A small control case, 59 mm wide, is closed by this lid, which opens for service on two hinges. Taking the case's lower left corner as datum, the lid covers the rim from 0 to 101 mm up. Hinges 2 mm thick are centred at x 12.5 and 46.5 on the upper edge, with their pins over that edge, 3.5 mm above the lid's outer face, and each needs two M2 threads 12 mm apart, 7 mm below that edge. M3 threads for closing screws are in the rim at (5, 6) and (54, 6). The circuit board's face lies 11.4 mm under the rim; its plugs stand 9.8 mm high, with wires bending over them. A rubber cable strip, 3.5 mm thick, fills the left wall from 25 to 91 mm and rises 4.5 mm above the rim, where the lid must hold it down. Hands touch the outside. Output is 300 a year.

Plugs take 9.8 of the 11.4 mm under the rim, which is too little for their wires to bend. So the lid adds height: it is 6 mm thick and hollowed to a 1.5 mm skin. That brings the room above the board to 11.4 + 4.5 = 15.9 mm.

A flat sheet couldn't give both this room and thread depth for the hinges. The lid is milled from 6061 bar, then tumbled and polished where hands meet it.

Walls of 3.5 mm follow the case's rim. The left one is left open from 25 to 91 mm, so the cable strip fits in and the skin presses on its top. The upper end stays solid for nearly 10 mm. There M2 screws of 6 mm pass the hinge and have 4 mm of thread. The lower end is solid too, round the two M3 clearance holes, but for a shallow recess between them. The lid stops 0.3 mm short of the hinge line so that it can swing. Beside the cable strip the solid end is bevelled at 45°, from 91 mm at the skin to 95.5 mm at the rim. Left square, its inner edge would swing 2.9 mm down into the strip's top corner as the lid opens, and land on the strip as it closes. No point of the bevel is more than 11.2 mm from the pins' axis, which is the distance of the strip's corner (√(10² + 5²)), so it passes. The bevel is 4 mm wide, 0.5 mm more than the strip, so that its end doesn't rub the strip's side; this leaves a slit of 0.5 mm into the case there.

The part in CadQuery (millimetres):

```python
"""Case lid. Hollowed, it leaves 15.9 above the board: 9.8 for the plugs, and the rest for their wires."""

import cadquery as cq

CASE_W = 59
CASE_LID = 101
LID_T = 6
LID_SKIN = 1.5
CASE_LID_SCREWS = [(5, 6), (54, 6)]
CASE_WALL = 3.5
GROMMET = (25, 91, 12.5)
HINGES = (12.5, 46.5)
HINGE_HOLES = [(i * 6, j * 7) for i in (-1, 1) for j in (-1, 1)]
CLEAR = {2: 2.4, 2.5: 2.9, 3: 3.4, 4: 4.5, 5: 5.5, 6: 6.6}

HINGE_SCREWS = [(x + u, CASE_LID + v) for x in HINGES for u, v in HINGE_HOLES]

start, end = GROMMET[:2]

hollow = (
    cq.Workplane("XY")
    .polyline([(0, start), (CASE_WALL, start), (CASE_WALL, 12), (CASE_W - CASE_WALL, 12), (CASE_W - CASE_WALL, end), (0, end)])
    .close()
    .extrude(LID_T - LID_SKIN)
    .edges("|Z and (<Y or >X)")
    .fillet(3.2)
)

# this bevel swings clear of the cable strip
bevel = (
    cq.Workplane("YZ")
    .polyline([(end, 0), (end + LID_T - LID_SKIN, 0), (end, LID_T - LID_SKIN)])
    .close()
    .extrude(CASE_WALL + 0.5)
)

notch = (
    cq.Workplane("XY")
    .moveTo(18, 0)
    .rect(44 - 18, 6, centered=False)
    .extrude(LID_T / 2)
    .edges("|Z and >Y")
    .fillet(3.2)
)

lid = (
    cq.Workplane("XY")
    .box(CASE_W, CASE_LID - 0.3, LID_T, centered=False)
    .edges("|Z and <Y")
    .fillet(1.5)
    .cut(hollow)
    .cut(bevel)
    .cut(notch)
    .faces(">Z")
    .workplane(origin=(0, 0, LID_T))
    .pushPoints(CASE_LID_SCREWS)
    .hole(CLEAR[3])
    .faces(">Z")
    .workplane(origin=(0, 0, LID_T))
    .pushPoints([(u, v) for u, v in HINGE_SCREWS if v < CASE_LID])
    .hole(2)
)

result = lid
```
